One pin joins three forearms to the tool carrier of a 30 kg packing robot, and is pushed in from the front once the front forearm hangs in place. Measured from the carrier's front face, a slit clamp with a 30 mm bore covers the first 25 mm; six bearings of 25 mm bore and 12 mm width start at 39, 78, 102, 141, 165 and 204 mm, with spacers between them; and from 216 mm a bush with a 25 mm bore, 22 mm deep, takes the rear end and is drawn on by an M10 screw at 40 N m. The carrier's rear clamp grips that bush from 230 to 255 mm. The front forearm loads it with up to 2.6 kN, centred 63 mm from the face, and the middle one with up to 1.7 kN; the cell is washed down, and 50 pins are needed a year.

The pin has to slide through every bearing from one side, so it has one 25 mm journal behind a larger head. The head is 30 mm across and 39 mm long: it fills the clamp, and its shoulder stops the first inner ring.

The two clamps hold the pin at their middles, 12.5 and 242.5 mm from the face, and the forearms load it at 63, 129 and 192 mm. Even if the rear forearm pulled as hard as the front one, and all three the same way at once, the front clamp would take 3,439 N. Bending would be greatest at the middle forearm, 3,439 × 116.5 − 2,600 × 66 = 229,000 N mm, and 229,000 / 1,534 mm³ is 149 MPa. Stainless 420, hardened and ground, carries that easily, resists washing and lets bearings be changed without scoring. Head and journal are turned in one chucking, with a 2 mm relief at the shoulder for the grinding wheel.

The journal ends 1 mm short of the bush's floor, so the M10 screw clamps the rings and not the pin. Its thread starts 15 mm deep to give the screw length to stretch. An M12 thread in the head holds the pin while that screw is tightened, and later pulls it out.

The model, in FreeCAD:

```python
"""Wrist pin."""

import FreeCAD as App
import Part
from FreeCAD import Vector

PITCH = {4: 0.7, 6: 1.0, 8: 1.25, 10: 1.5, 12: 1.75, 16: 1.5}
CLEARANCE = {4: 4.5, 6: 6.6, 8: 9, 10: 11, 12: 13.5, 16: 17.5}
LEAD_IN = 0.5
RELIEF_W, RELIEF_DEPTH = 2, 0.25  # run-out for the grinding wheel
ARM_W = 6
TIP_T = 53
BEARING = (25, 47, 12)  # 6005-2RS
PIN_STRETCH = 15
PIN_THREAD_DEPTH = 37
LIP = 3
SLEEVE = 27
LINK_GAP = 8
BEARING_ROWS = (LIP, LIP + BEARING[2] + SLEEVE)
BEARING_END = BEARING_ROWS[1] + BEARING[2]
TUBE_D = 60
FITTING_T = TUBE_D
CRANK_T = 30
CRANK_GAP = 3
WRIST_D = 30
BUSH_BORE_DEPTH = 22
PULLER_THREAD = 16
RIGHT_FOREARM_W = ARM_W + TIP_T + LINK_GAP
REAR_FOREARM_W = ARM_W - LINK_GAP
CRANK_W = RIGHT_FOREARM_W + FITTING_T + CRANK_GAP
FRONT_W = CRANK_W + CRANK_T
WRIST_HEAD = FRONT_W - RIGHT_FOREARM_W - BEARING_END
WRIST_STACK = FRONT_W - REAR_FOREARM_W + BEARING_END


def blind_hole(d, depth):
    return Part.makeCylinder(d / 2, depth, Vector(0, 0, 0), Vector(0, 0, -1))


def core(size):
    """The tap drill of a metric thread."""
    return round(size - PITCH[size] + 0.001, 1)


def drilled_depth(size, depth):
    return depth + 3 * PITCH[size]


def tapped_hole(size, depth):
    thread = blind_hole(size, depth)
    drill = blind_hole(core(size), drilled_depth(size, depth))
    return thread.fuse(drill).removeSplitter()


def end_screw_hole():
    clearance = blind_hole(CLEARANCE[10], PIN_STRETCH)
    return clearance.fuse(tapped_hole(10, PIN_THREAD_DEPTH)).removeSplitter()


length = WRIST_STACK + BUSH_BORE_DEPTH - 1
head_r = (WRIST_D - 0.02) / 2
shaft_r = BEARING[0] / 2
relief_r = shaft_r - RELIEF_DEPTH

profile = Part.makePolygon([
    Vector(0, 0, 0),
    Vector(head_r - LEAD_IN, 0, 0),
    Vector(head_r, 0, LEAD_IN),
    Vector(head_r, 0, WRIST_HEAD),
    Vector(relief_r, 0, WRIST_HEAD),
    Vector(relief_r, 0, WRIST_HEAD + RELIEF_W),
    Vector(shaft_r, 0, WRIST_HEAD + RELIEF_W),
    Vector(shaft_r, 0, length - LEAD_IN),
    Vector(shaft_r - LEAD_IN, 0, length),
    Vector(0, 0, length),
    Vector(0, 0, 0),
])
pin = Part.Face(profile).revolve(Vector(0, 0, 0), Vector(0, 0, 1), 360)

pin = pin.cut(end_screw_hole().translated(Vector(0, 0, length)))
# for a puller
pin = pin.cut(tapped_hole(12, PULLER_THREAD).rotated(Vector(0, 0, 0), Vector(1, 0, 0), 180))

result = pin.removeSplitter()
Part.show(result)
```
